Between a vertical air cylinder and the carriage that it lifts, we want a joint that passes force but no side load. You design the half on the piston rod.

Heights are from the underside of the carriage stud's head. That head is 14 mm across and 5 mm thick, on an 8 mm neck. A collar lies 6 mm below the datum. The rod's shoulder is 45.5 mm above it; from there an M12 × 1.25 thread reaches down 24 mm. A 6 mm jam nut goes on that thread.

Allow at least 1 mm of sideways float each way and about 0.1 mm along the axis. The rod pulls with 633 N and pushes with 754 N. At the top of the stroke the joint enters a 24 mm hole around the rod. It must be possible to hold it with a spanner. Quantity: 20 a year.

A T-slot across the end lets the stud's head slide in from the side and float. The slot is 10 mm wide at the neck and 16 mm at the head, so both have 1 mm each way. Its 5.1 mm height gives 0.1 mm along the axis.

The body is turned from 42CrMo4 at 22 mm diameter, which clears the 24 mm hole by 1 mm all round. It is 40.5 mm long and takes 14 mm of the rod's thread, with room above for the jam nut. The slot and two 19 mm spanner flats are milled.

When pulling, 633 N bears on two 5 mm lips. The head touches about 27 mm², which gives 23 MPa. The walls beside the slot are 3 mm thick at most and also bend, to about 95 MPa. That is why this small part is alloy steel.

The model, in build123d:

```python
"""Coupling socket. It stands upright on z = 0, its underside, which is 5 mm below the brief's datum."""

import math
from collections import namedtuple
from build123d import *

AXIS_Z = 650  # height of the carriage's middle at the top of the lift
LEAD = 0.5  # lead-in of seats, spigots and shaft ends
END_T = 30
END_GAP = 35
SADDLE_H = 130
OVERTRAVEL = 2.5  # stroke that the cylinder has left at the top of the lift
ROD_OUT = 30
ROD_THREAD = (12, 1.25)
ROD_THREAD_L = 24
CYL_MOUNT_H = 25
STUD_COLLAR = (18, 6)
STUD_NECK = (8, 6)
STUD_HEAD = (14, 5)
SOCKET_D = 22
SOCKET_LIP = 5
SOCKET_THREAD = 14
SOCKET_FLATS = 19
SOCKET_FLAT_L = 12
FLOAT = 1
FLOAT_ALONG = 0.1
TOP_PLATE_Z = AXIS_Z + SADDLE_H / 2 + END_GAP
COLUMN_TOP = TOP_PLATE_Z + END_T
CYL_Z = COLUMN_TOP + CYL_MOUNT_H
ROD_SHOULDER_Z = CYL_Z - ROD_OUT - OVERTRAVEL
STUD_HEAD_Z = STUD_COLLAR[1] + STUD_NECK[1]
SOCKET_Z = AXIS_Z + SADDLE_H / 2 + STUD_HEAD_Z - SOCKET_LIP
SOCKET_L = ROD_SHOULDER_Z - ROD_THREAD_L + SOCKET_THREAD - SOCKET_Z
WAYS = {"+X": (1, 0, 0), "-X": (-1, 0, 0), "+Y": (0, 1, 0), "-Y": (0, -1, 0), "+Z": (0, 0, 1), "-Z": (0, 0, -1)}
PITCH = {3: 0.5, 4: 0.7, 5: 0.8, 6: 1, 8: 1.25, 10: 1.5, 12: 1.75}
POINT = math.tan(math.radians(20))  # a 140 degree drill's point, per mm of radius
Holes = namedtuple("Holes", "kind up at d depth through pitch drilled", defaults=(False, 0, 0))


def on(up, level, spots):
    """Points on the face that looks along up. Spots are (y, z), (x, z) or (x, y)."""
    k = "XYZ".index(up[1])
    return [(*spot[:k], level, *spot[k:]) for spot in spots]


def tapped(up, level, spots, d, depth, through=False, pitch=None, drill=None):
    pitch = pitch or PITCH[d]
    return Holes("tap", up, on(up, level, spots), d, depth, through, pitch, drill or depth + 2.5 * pitch)


def core(holes):
    """The drill that goes before a tap or a reamer."""
    return round((holes.d - holes.pitch) * 10 + 0.01) / 10 if holes.pitch else round(holes.d * 2) / 2 - 0.2


def hole_section(h):
    r = h.d / 2
    if h.kind == "sink":
        return [(0, 0), (r, 0), (0, -r)]
    wall = [(0, 0), *([(r + LEAD, 0), (r, -LEAD)] if h.kind in ("ream", "bore") else [(r, 0)]), (r, -h.depth)]
    if h.kind == "thread":
        return wall + [(core(h) / 2, -h.depth), (core(h) / 2, -h.drilled), (0, -h.drilled)]
    if h.through or h.kind in ("flat", "bore"):
        return wall + [(0, -h.depth)]
    if h.kind == "drill":
        return wall + [(0, -h.depth - r * POINT)]
    r, run_out = core(h) / 2, min(h.depth + 2.5 * h.pitch, h.drilled - 0.1)
    return wall + [(r, -run_out), (r, -h.drilled), (0, -h.drilled - r * POINT)]


def at(point, way="+Z", spin=0):
    """The place whose z axis points along way, turned about it by spin."""
    return Plane(point, x_dir=(0, 1, 0) if way[1] == "X" else (1, 0, 0), z_dir=WAYS[way]).location * Rot(0, 0, spin)


def section(points):
    """A half section about z, from (radius, z)."""
    with BuildSketch(Plane.XZ) as sketch:
        Polygon(*points, align=None)
    return sketch.sketch


def cut_holes(table):
    for holes in table:
        tool = Solid.revolve(section(hole_section(holes)).face(), 360, Axis.Z)
        with Locations(*[at(point, holes.up) for point in holes.at]):
            add(tool, mode=Mode.SUBTRACT)


def stepped(start, *steps, edge=LEAD, inside=False):
    """A turned contour as (diameter, z), from steps (diameter, z of its end[, its own chamfer]); corners that stand out are chamfered."""
    points, sign = [], -1 if inside else 1
    for k, (d, end, *own) in enumerate(steps):
        sides = [steps[j][0] if 0 <= j < len(steps) else (1e3 if inside else 0) for j in (k - 1, k + 1)]
        a, b = [min(*own or [edge], sign * (d - other) / 2) if d and sign * (d - other) > 0.3 else 0 for other in sides]
        points += [(d - 2 * sign * a, start)] * bool(a) + [(d, start + a), (d, end - b)] + [(d - 2 * sign * b, end)] * bool(b)
        start = end
    return [p for k, p in enumerate(points) if k == 0 or math.dist(p, points[k - 1]) > 1e-6]


def turned(outside, inside=None):
    """The half section between an outside and an inside contour."""
    inside = inside or [(0, outside[0][1]), (0, outside[-1][1])]
    return section([(d / 2, z) for d, z in outside + inside[::-1]])


def block(x0, x1, y0, y1, z0, z1, mode=Mode.ADD):
    with Locations(((x0 + x1) / 2, (y0 + y1) / 2, (z0 + z1) / 2)):
        Box(abs(x1 - x0), abs(y1 - y0), abs(z1 - z0), mode=mode)


def cut_flats(across, z0, z1):
    for side in (-1, 1):
        block(side * across / 2, side * across, -across, across, z0, z1, Mode.SUBTRACT)


COUPLING_SOCKET = stepped(0, (SOCKET_D, SOCKET_L))
SOCKET_MOUTH, SOCKET_SLOT, SOCKET_ROOF = STUD_NECK[0] + 2 * FLOAT, STUD_HEAD[0] + 2 * FLOAT, SOCKET_LIP + STUD_HEAD[1] + FLOAT_ALONG
COUPLING_SOCKET_HOLES = [tapped("+Z", SOCKET_L, [(0, 0)], ROD_THREAD[0], SOCKET_THREAD + 3, pitch=ROD_THREAD[1])]

with BuildPart() as socket:
    revolve(turned(COUPLING_SOCKET), Axis.Z)
    block(-SOCKET_MOUTH / 2, SOCKET_MOUTH / 2, -SOCKET_D, SOCKET_D, 0, SOCKET_LIP, Mode.SUBTRACT)
    block(-SOCKET_SLOT / 2, SOCKET_SLOT / 2, -SOCKET_D, SOCKET_D, SOCKET_LIP, SOCKET_ROOF, Mode.SUBTRACT)
    cut_flats(SOCKET_FLATS, SOCKET_L - SOCKET_FLAT_L, SOCKET_L)
    cut_holes(COUPLING_SOCKET_HOLES)

result = socket.part
```
